The chassis of a warehouse robot has a side deck that overhangs an upright web. A wheel's swing arm pivots under that deck and pushes it upward. This part stiffens the overhang.

- Measure from the web's outer face, and from the top of the floor plate.
- The deck's underside is 126 mm above the floor plate. The part meets deck, floor plate and web.
- The pivot's outer support lifts the deck with 2.5 kN, 102 mm out from the web.
- The swing arm's near face moves up and down 78 mm out. It must never touch.
- The arm's hub, 40 mm in diameter, runs along the pivot line. One part stands centred 33 mm to each side of that line, and a third 183 mm ahead of it.
- Indoors, coated together with the chassis.
- 3,000 a year.

The part has to tie deck, floor plate and web together, so it is an upright plate 126 mm high with three edges to weld. S235 matches the chassis and welds easily. Laser cutting gives the rectangle in one step, with no holes or bends.

It reaches 60 mm out from the web, which leaves 18 mm to the moving arm. The deck alone spans the last 42 mm to the load.

Two ribs beside the pivot share 2,500 x 0.102 = 255 Nm. At 6 mm thick, each has a section modulus of 6 x 126² / 6 = 15,900 mm³, so the stress is about 8 MPa. The thickness also leaves 10 mm between each rib and the hub.

The part in FreeCAD (millimetres):

```python
"""Short rib. x counts from the robot's middle and z from the ground, so the web's outer face is at x = 288 and the floor plate's top at z = 36."""

import FreeCAD as App
import Part
from FreeCAD import Vector

FLOOR_Z, FLOOR_T, WEB_X, WEB_T, RIB_T = 30, 6, 276, 12, 6
FLOOR_TOP, WEB_OUT = FLOOR_Z + FLOOR_T, WEB_X + WEB_T
SIDE_DECK_Z = 162
SHORT_RIB_X = 348


def slab(xs, ys, zs):
    """A box between two values on each axis."""
    return Part.makeBox(abs(xs[1] - xs[0]), abs(ys[1] - ys[0]), abs(zs[1] - zs[0]),
                        Vector(min(xs), min(ys), min(zs)))


def make_short_rib():
    """It stiffens the side deck over a pivot, and ends short of the swing arm."""
    return slab((WEB_OUT, SHORT_RIB_X), (0, RIB_T), (FLOOR_TOP, SIDE_DECK_Z))


result = make_short_rib()
Part.show(result)
```
